- Job: in a running humanoid's hip, hangs from the yaw drive and carries the roll drive.
- Datum: hip centre; y rearward along the roll axis, z upward parallel to the yaw axis. These axes lean 35° forward in the robot.
- Yaw output: faces down at z = 197, axis at y = 115. Pilot 48 mm, six M6 on 61 mm, one 5 mm dowel.
- Roll drive: comes from behind on to a face at y = 212, axis at z = 0. Register 144 mm, six M4 on 159 mm, flange 168 mm across and 5 mm thick.
- A cable post with an M5 stud stands on the roll drive's side, at z = 108.
- Keep 40 mm round the roll axis free ahead of y = 201, where the next joint turns. From y = 185 forward it widens: to 60 mm at y = 140, 90 mm at y = 127 and 125 mm at the hip centre.
- Worst landing: 1,550 N through the hip centre, with 170 N m about the roll axis and 120 about the yaw axis. Hip pitch adds up to 360 N m.
- 20 a year, one form for both legs.

The load has to turn a corner, from a ring that faces back to a flange that faces up, and mass counts. At 20 a year I mill it from a 7075-T6 block.

The ring is 180 mm across, just wider than the drive's flange, and 6 mm thick for the M4 threads. The top flange is 10 mm thick under the M6 heads.

Between them runs a channel with an 84 mm neck. Its ribs are 5 mm thick there and thin to 2.5 mm round the ring. The 170 N m about the roll axis becomes 170 / 0.079 = 2.2 kN up one rib and down the other. An unbroken 2.5 mm web ties them together. Both ribs slope from under the flange down to the ring.

Under the flange the web steps forward, and the ribs run on beside the screws. Most inner corners have 10.5 mm radius, for a stout cutter that reaches deep; near the screw heads they have 5 mm, to leave flat seats. Four of the heads reach 31.4 mm from the middle, and the flat runs to 32 mm. With 6.2 mm radius it would end at 30.8 mm, 0.6 mm short.

The part in build123d (millimetres):

```python
"""Hip yaw link. Hangs from the yaw drive and holds the roll drive in its ring. A web closes the channel from ring to flange, and both ribs run on beside the flange's screws."""

import math
from types import SimpleNamespace
from build123d import *

YAW_BACK, YAW_SEAT, ROLL_SEAT = 115, 208, 212  # from the hip centre, in the tilted frame
CLEAR = {2: 2.4, 2.5: 2.9, 3: 3.4, 4: 4.5, 5: 5.5, 6: 6.6, 8: 9}
HEAD = {2.5: 4.5, 3: 5.5, 4: 7, 5: 8.5, 6: 10, 8: 13}
LEAD_IN = 0.4
NIP = 0.2  # a clamped bearing ring stands so far out of its seat, which is more than its width may lack
WAVE_SPRING = (1, 1.4, 0.2)


def drive_size(**sizes):
    """A drive's sizes, with the levels along its axis that follow from them."""
    s = SimpleNamespace(**sizes)
    s.register, s.cavity, s.boss, s.rotor = s.body - 6, s.body - 2 * s.wall, s.gear + 3, s.stator - 2 * AIR_GAP
    s.yoke = s.cavity - (s.cavity - s.stator) / 5
    s.coils, s.shoulder = round((s.yoke + s.stator) / 2), min(s.shaft, s.roller[0] + 7)  # the shoulders bear on the inner ring only
    s.play = round(s.body / 1200, 2)  # of the register in its link
    s.tight = round(s.body / 2000, 2)  # of the spigot in the rear housing, which goes on warm; both are turned to IT7, so none is loose
    s.sun = round(s.teeth / (math.sqrt(s.ratio) - 1))
    s.z_lip, s.z_brim, s.z_nose, s.z_rim, s.z_flange, s.z_roller = 3, 2, -1.5, -2, -5, -5.5
    s.z_gear = s.z_roller - s.roller[2]
    s.z_ears, s.z_journal = s.z_gear - s.gear_bolts[1] - 1, s.z_gear + CARRIER_PILOT + 2 * NIP
    s.z_gear_head, s.z_clamp_head = s.z_ears + s.gear_screw, s.z_gear - CARRIER_PLATE + s.clamp_screw
    s.z_end = s.z_gear - CARRIER_PLATE - sum(s.rows) - 8
    s.z_stack, s.z_wall, s.z_back = s.z_end - 2.5, s.z_end - 4, s.z_end - 13 - WAVE_SPRING[0]
    s.z_disc, s.z_magnet, s.z_board = s.z_back + 0.8, s.z_back + 1.5, s.z_back - PAD
    s.z_cover = s.z_board - BOARD - s.board.room - COVER_WALL
    return s


def board_size(**sizes):
    return SimpleNamespace(**{"bay": None, "window": None, "terminals": None, "lamp": None, **sizes})


BOARD = 1.6
PAD = 0.5
COVER_WALL = 1.5
AIR_GAP = 0.5
CARRIER_PILOT = 3
CARRIER_PLATE = 3
PLUG_Y = 12
LUG_BOX = (22, 70, 23, 2)
LEG_BOARD = board_size(name="Leg", d=140, room=14, posts=[(39, 48), (57, 72), (57, 144), (57, 216), (57, 288), (39, 312)], leads=(130, 4.4, 4.5, 9), phases=(252, 180, 108), sensor=54,
                       bay=(52, -48, 48), sockets={"in": (LUG_BOX[1], PLUG_Y), "on": (LUG_BOX[1], -PLUG_Y), "ankle": (64, -35)}, reliefs=[(22, 40, -24, 24), (34, 46, -43, -27)],
                       terminals={"VBUS": (32, 10), "GND": (32, -10)}, lamp=(47, 32))
MEDIUM = drive_size(name="Medium", body=150, wall=1.5, flange=168, bolts=(159, 4, 6), roller=(70, 100, 13), shaft=78, seal=86,
                    gear=116, teeth=78, rows=(10, 4), gear_bolts=(108, 4, 12), gear_screw=20, gear_dowels=(4, (0, 120, 240), 12),
                    stator=119, stack=12, coil_end=2.5, slots=36, magnets=109, ball=(15, 24, 5), sun_shank=10, spindle=45,
                    clamp=(59, 6, 6), clamp_screw=20, out=78, out_height=11, out_bolts=(61, 6, 6), out_thread=13, pilot=48, recess=43, dowel=5,
                    board=LEG_BOARD, ratio=16, rated=75, peak=220, speed=860)
YAW_RING, YAW_PLATE, YAW_NECK, YAW_WAIST, YAW_FLANGE = 180, 6, 84, (175, 160), 10
YAW_RIB, YAW_RIB_EDGE, YAW_WEB, YAW_STEP = (2.5, 5), [(88, 187), (140, 142), (172, 50), (205, -102)], 2.5, (188, 160)
YAW_TOP = YAW_SEAT - MEDIUM.out_height
YAW_HEADS = (140, 5)  # as far back as this the channel's corners have a small radius, and leave the screws' heads a flat seat
YAW_OUT = Plane((0, YAW_BACK, YAW_TOP), (0, -1, 0), (0, 0, -1)).rotated((0, 0, 30))
YAW_LINK_SEAT = Plane((0, ROLL_SEAT, 0), (0, 0, 1), (0, -1, 0))
YAW_PILLAR = (108, 0)


def at_angle(radius, angle):
    return radius * math.cos(math.radians(angle)), radius * math.sin(math.radians(angle))


def polar(d, count, start=None):
    """Evenly spaced places on a circle, half a step off the X axis unless a start is given."""
    return [at_angle(d / 2, (180 / count if start is None else start) + 360 * k / count) for k in range(count)]


def belt(wheels, inset=0):
    """The outline of lines and arcs that runs anticlockwise round circles (x, y, radius); a negative radius is a hollow."""
    wheels = [(Vector(x, y), r - inset) for x, y, r in wheels]
    normals = []
    for (a, ra), (b, rb) in zip(wheels, wheels[1:] + wheels[:1]):
        normals.append(math.atan2((b - a).Y, (b - a).X) - math.acos((ra - rb) / (b - a).length))
    edges = []
    for k, (centre, r) in enumerate(wheels):
        (ahead, r_ahead), come, go = wheels[(k + 1) % len(wheels)], normals[k - 1], normals[k]
        sweep_angle = (go - come) % math.tau if r > 0 else -((come - go) % math.tau)
        rays = [Vector(math.cos(t), math.sin(t)) for t in (come, come + sweep_angle / 2, go)]
        edges += [Edge.make_three_point_arc(*(centre + ray * r for ray in rays)), Edge.make_line(centre + rays[2] * r, ahead + rays[2] * r_ahead)]
    return Face(Wire(edges))


def oblong(x0, x1, y0, y1, r=0):
    if r:
        return belt([(x0 + r, y0 + r, r), (x1 - r, y0 + r, r), (x1 - r, y1 - r, r), (x0 + r, y1 - r, r)])
    return polygon([(x0, y0), (x1, y0), (x1, y1), (x0, y1)])


def polygon(points):
    return Face(Wire.make_polygon(points))


def disc(d, at=(0, 0)):
    return Face(Wire.make_circle(d / 2, Plane((*at, 0))))


def eased(outline, radius, less=(), plus=()):
    """An outline with others added or taken away, and every corner that this leaves rounded for the cutter."""
    face = outline.fuse(*plus) if plus else outline
    face = max((face.cut(*less) if less else face).faces(), key=lambda f: f.area)
    sharp = []
    for vertex in face.vertices():
        ways = [e.tangent_at(t) for e in face.edges() for t in (0, 1) if (e.position_at(t) - Vector(vertex)).length < 1e-4]
        if abs(ways[0].dot(ways[1])) < 0.999:
            sharp.append(vertex)
    return face.fillet_2d(radius, sharp)


def slab(outline, z0, z1, mode=Mode.ADD, on=Plane.XY):
    extrude(on.offset(z0) * outline, abs(z1 - z0), dir=on.z_dir * math.copysign(1, z1 - z0), mode=mode)


def pocket(outline, z0, z1, on=Plane.XY):
    slab(outline, z0, z1, Mode.SUBTRACT, on)


def bosses(d, z0, z1, spots=((0, 0),), on=Plane.XY, mode=Mode.ADD):
    with Locations(*[on.location * Pos(x, y, (z0 + z1) / 2) for x, y in spots]):
        Cylinder(d / 2, abs(z1 - z0), mode=mode)


def holes(d, z0, z1, spots=((0, 0),), on=Plane.XY):
    bosses(d, z0, z1, spots, on, Mode.SUBTRACT)


def seat(d, z0, z1, at=(0, 0), on=Plane.XY):
    """A bore with a lead-in at its mouth, z0."""
    holes(d, z0, z1, [at], on)
    with Locations(on.location * Pos(*at, z0) * Rot(180 * (z1 < z0), 0, 0)):
        Cone(d / 2 + LEAD_IN, d / 2, LEAD_IN, align=(Align.CENTER, Align.CENTER, Align.MIN), mode=Mode.SUBTRACT)


def drive_seat(size, on, plate):
    """What a link has for a drive's housing: the bore for its register and the tapped bolt circle."""
    circle, m, count = size.bolts
    seat(size.register, 0, plate, on=on)
    holes(m, 0, plate, polar(circle, count), on)


def output_seat(size, on, plate, bore=None, sunk=0):
    """What a link has for an output flange: pilot bore, dowel hole and bolt circle."""
    circle, m, count = size.out_bolts
    seat(size.pilot, 0, bore or plate, on=on)
    holes(size.dowel, 0, 5.5 if sunk else plate, [(circle / 2, 0)], on)
    holes(CLEAR[m], 0, plate, polar(circle, count), on)
    if sunk:
        holes(HEAD[m] + 0.5, plate, plate + sunk, polar(circle, count), on)


front, under, half, corner, (shelf, step_z), (waist, sweep_r) = ROLL_SEAT - YAW_PLATE, YAW_TOP - YAW_FLANGE, YAW_NECK / 2, 10.5, YAW_STEP, YAW_WAIST
outline = lambda ring=0, neck=0: belt([(0, 0, YAW_RING / 2 - ring), (half + sweep_r, waist, -sweep_r - neck), (0, YAW_TOP + 10, half - neck), (-half - sweep_r, waist, -sweep_r - neck)])
channel = lambda top, *less: eased(outline(*YAW_RIB), corner, less=[oblong(-YAW_RING, YAW_RING, top, 2 * YAW_TOP), *less])
with BuildPart() as link:
    slab(outline(), -ROLL_SEAT, half - YAW_BACK, on=Plane.XZ)
    pocket(eased(polygon([(0, under), *YAW_RIB_EDGE, (0, YAW_RIB_EDGE[-1][1])]), 2 * corner), -YAW_RING, YAW_RING, Plane.YZ)
    pocket(channel(under), -shelf, 0, Plane.XZ)
    pocket(oblong(YAW_RIB[1] - half, half - YAW_RIB[1], step_z, under, YAW_HEADS[1]), -YAW_HEADS[0], 0, Plane.XZ)
    pocket(channel(step_z), -front, 0, Plane.XZ)
    pocket(channel(step_z, oblong(-YAW_RING, YAW_RING, -YAW_RING, YAW_PILLAR[0] + 6)), YAW_WEB - ROLL_SEAT, 0, Plane.XZ)
    pocket(oblong(YAW_WEB - half, half - YAW_WEB, step_z + YAW_WEB, YAW_TOP - YAW_WEB, corner), -ROLL_SEAT, -shelf - YAW_WEB, Plane.XZ)
    pocket(oblong(0, ROLL_SEAT, YAW_TOP, 2 * YAW_TOP), -YAW_RING, YAW_RING, Plane.YZ)
    pocket(oblong(YAW_RIB[1] - half, half - YAW_RIB[1], YAW_BACK + half + 2, shelf - 1, corner), under + 3, YAW_TOP)
    pocket(oblong(-YAW_NECK, YAW_NECK, 0, YAW_BACK).cut(disc(YAW_NECK, (0, YAW_BACK))).face(), YAW_PILLAR[0], YAW_TOP)
    drive_seat(MEDIUM, YAW_LINK_SEAT, YAW_PLATE)
    holes(5, 0, YAW_PLATE, [YAW_PILLAR], YAW_LINK_SEAT)
    output_seat(MEDIUM, YAW_OUT, YAW_FLANGE, bore=4)

result = link.part
```
